We need the removable back wall of a wheeled machine cabinet, 12 a year. Measure x from the cabinet's left end and z from the floor. The cabinet is 1,800 mm long; its wall starts at z 70, and the table's underside is at z 815. Five frame posts stand at x 32, 533, 773, 1,230 and 1,768. Each has M6 rivet nuts at z 221.5 and 681.5, whose heads stand 1.5 mm proud.

Two hydraulic hoses leave through a fixed plate at x 353 to 479, from z 622 up to 814. Your wall must come off with the hoses connected. A hydraulic unit stands between x 62 and 503 and needs cooling air; the front wall has its air slots between z 370 and 639. The bay from x 1,260 to 1,738 holds 400 V electrics and is sealed against dust with foam tape, 12 mm wide and 2 mm thick, between wall and frame. The wall must be earthed: a wire from the bay goes to an M6 stud on its inner face at x 1,650, z 420. The wall carries no load beyond handling.

The wall covers a large area, carries nothing and must come off, so it is one flat sheet: 2 mm DC01, laser cut and powder-coated. It is 1,800 × 744 mm and ends 1 mm under the table.

A notch 130 mm wide runs from z 620 out through the top edge. It clears the hose plate by 2 mm at the sides and below, and because it is open at the top, the panel comes off past the connected hoses, which turn up and sideways behind it. A closed hole would trap them.

Ten slots of 268 × 7 mm open about 187 cm² behind the hydraulic unit. They start at z 224, 150 mm lower than those in the front wall, so that warm air can rise across the bay. The electrical bay gets no opening.

To seal that bay, the wall needs more screws than the frame has rivet nuts for. With those alone, the screws round the bay would stand up to 538 mm apart, and the rivet nuts' heads leave the tape 0.5 mm of squeeze. Soft foam at about 0.03 N/mm² pushes back with 0.36 N per mm of tape; a 250 mm wide strip of the sheet, free to tilt on a screw at each end, would bow about 11 mm under that, so it would give way until the tape is hardly squeezed. The wall therefore has six more holes: at z 451.5 on the posts at x 1,230 and 1,768, and at x 1,410 and 1,590 on the frame's bottom and top rails, at z 130 and 773. The screws stand at most 230 mm apart, and the strip bows less than 0.4 mm even under the foam's full push, so the tape stays squeezed. The frame's designer is asked for six more M6 rivet nuts at these places, with heads 1.5 mm proud like the others.

Sixteen 8 mm holes take the M6 screws. The 2 mm of play lets one panel fit rivet nuts spread over 1.7 m of welded frame.

Screws on powder coat make no sure earth contact. The M6 earth stud, a bought part that the program leaves out, is therefore welded on before coating and masked.

The part in build123d (millimetres):

```python
"""Rear panel, drawn lying flat: x from the cabinet's left end, y is the height above the floor, z runs inward from the outer face."""

from build123d import *

CAB_L = 1800
CAB_BOTTOM = 70
CAB_TOP = 815
SKIN = 2
TUBE = 60
FRAME_BOTTOM, DECK_T = 100, 12
FRAME_TOP = CAB_TOP - DECK_T
MID_Z = (FRAME_BOTTOM + FRAME_TOP) / 2
LOW_Z, HIGH_Z = FRAME_BOTTOM + TUBE / 2, FRAME_TOP - TUBE / 2  # middles of the frame's bottom and top rails
DRAWER_X, DRAWER_BAY = 653, 180
BAYS = [SKIN + TUBE / 2, DRAWER_X - (DRAWER_BAY + TUBE) / 2, DRAWER_X + (DRAWER_BAY + TUBE) / 2, 1230, CAB_L - SKIN - TUBE / 2]
POST_HOLES = (-230, 230)
RAIL_HOLES = (1410, 1590)  # on the rails, over and under the electrical bay
PANEL_HOLE = 8
VENT_X, VENT_L, VENT_W, VENT_Z, VENT_PITCH, VENTS = 277, 268, 7, 374, 29, 10
HOSE_HOLES = (391, 441)
HOSE_Z = 660
HOSE_MARGIN = 38
UP = (0, 0, 1)
ON_BASE = (Align.CENTER, Align.CENTER, Align.MIN)
CUT = Mode.SUBTRACT


def facing(point, way):
    """A place at the point, whose z points the given way."""
    return Location(Plane(origin=tuple(point), z_dir=tuple(way)))


def boss(spots, way, d, length, mode=Mode.ADD):
    with Locations(*[facing(s, way) for s in spots]):
        Cylinder(d / 2, length, align=ON_BASE, mode=mode)


def drill(spots, way, d, depth):
    boss(spots, way, d, depth, CUT)


with BuildPart() as part:
    with BuildSketch():
        with Locations((0, CAB_BOTTOM)):
            Rectangle(CAB_L, CAB_TOP - CAB_BOTTOM - 1, align=Align.MIN)
        with Locations(*[(VENT_X, VENT_Z - 150 + k * VENT_PITCH) for k in range(VENTS)]):
            SlotOverall(VENT_L, VENT_W, mode=CUT)
        with Locations((sum(HOSE_HOLES) / 2, HOSE_Z - HOSE_MARGIN - 2)):  # open to the top, so that the panel comes off past the hoses
            RectangleRounded(HOSE_HOLES[1] - HOSE_HOLES[0] + 2 * HOSE_MARGIN + 4, CAB_TOP, 8, align=(Align.CENTER, Align.MIN), mode=CUT)
    extrude(amount=SKIN)
    drill([(x, MID_Z + z, 0) for x in BAYS for z in POST_HOLES], UP, PANEL_HOLE, SKIN)
    # Six more round the electrical bay keep its foam tape squeezed
    drill([(x, MID_Z, 0) for x in BAYS[3:]] + [(x, z, 0) for x in RAIL_HOLES for z in (LOW_Z, HIGH_Z)], UP, PANEL_HOLE, SKIN)

result = part.part
```
